Please draw the end plate of the front wall of the hood that carries our hanging welding arm. The arm's axis is x = 0, and the top of its mounting flange is height 0. The flange spans x = −172 to +172 and your plate stands on it, flush with the front edge. At x = 125 it meets the rest of the wall, 8 mm thick and 157 mm high there, with a square edge; the seam is welded from outside. The hood's 6 mm roof sheet is flat at 157 mm where it arrives, and will be rolled to whatever upper edge you choose, down to the flange's outer end. The arm loads the hood with 2.7 kN on its axis and 1.33 kN m in any direction, shared by two walls, and twice that in a hard stop. Indoors, painted; 40 a year.

The plate continues an 8 mm wall, so it is 8 mm S235 as well, laser-cut and welded on.

Little load is left beyond the arm's axis, so the upper edge comes down early. It turns in a 300 mm radius, which a 6 mm sheet can be rolled to, and then falls at about 43° to 5 mm above the flange's end.

At the seam the edge gets a 4 × 4 mm bevel on the outer face, ground on after cutting. The neighbour's edge is square, so only this smaller plate has to be handled twice. If the weld fills just the 4 mm bevel, its section is 16 cm³ (4 × 157² / 6). This wall's half of the moment there is 0.83 kN m, so the weld sees 50 N/mm², and 100 in a hard stop. That leaves out the help of the flange below.

The other cut edges are broken by 0.25 mm, so that paint holds on them.

The part in CadQuery (millimetres):

```python
"""Hood nose. x = 0 is the arm's axis; y is the height above the floor, with the flange's top at PAD_TOP = 2901; the outer face is at z = SIDE_T."""

import cadquery as cq

PAD_Z = 2845
EDGE_BREAK = 0.25  # on the cut edges, which hands meet; the plate is too large to tumble
LEVELLING = 2
SIDE_T = 8
HOOD_Z = 3058
PAD_W = 344
PAD_GRIND = 0.5
PAD_FLANGE_T = 20
PAD_T = 35 - 2 * PAD_GRIND
PAD_TOP = PAD_Z + PAD_T + LEVELLING + PAD_FLANGE_T
CROWN = [(-10, HOOD_Z), (-PAD_W / 2, PAD_TOP + 5)]
CROWN_R = 300
HOOD_SEAM_X = 125
SEAM_BEVEL = 4

x0 = -PAD_W / 2
x1 = HOOD_SEAM_X

wall = (
    cq.Workplane("XY")
    .polyline([(x1, HOOD_Z), *CROWN, (x0, PAD_TOP), (x1, PAD_TOP)])
    .close()
    .extrude(SIDE_T)
    .edges("|Z")
    .edges(cq.selectors.NearestToPointSelector((*CROWN[0], SIDE_T / 2)))
    .fillet(CROWN_R)
)

# Breaks the cut edges on both faces
wall = wall.faces("|Z").edges().chamfer(EDGE_BREAK)

seam_bevel = (
    cq.Workplane("XZ", origin=(0, HOOD_Z, 0))
    .polyline([(x1, SIDE_T - SEAM_BEVEL), (x1, SIDE_T), (x1 - SEAM_BEVEL, SIDE_T)])
    .close()
    .extrude(HOOD_Z - PAD_TOP)
)

result = wall.cut(seam_bevel)
```
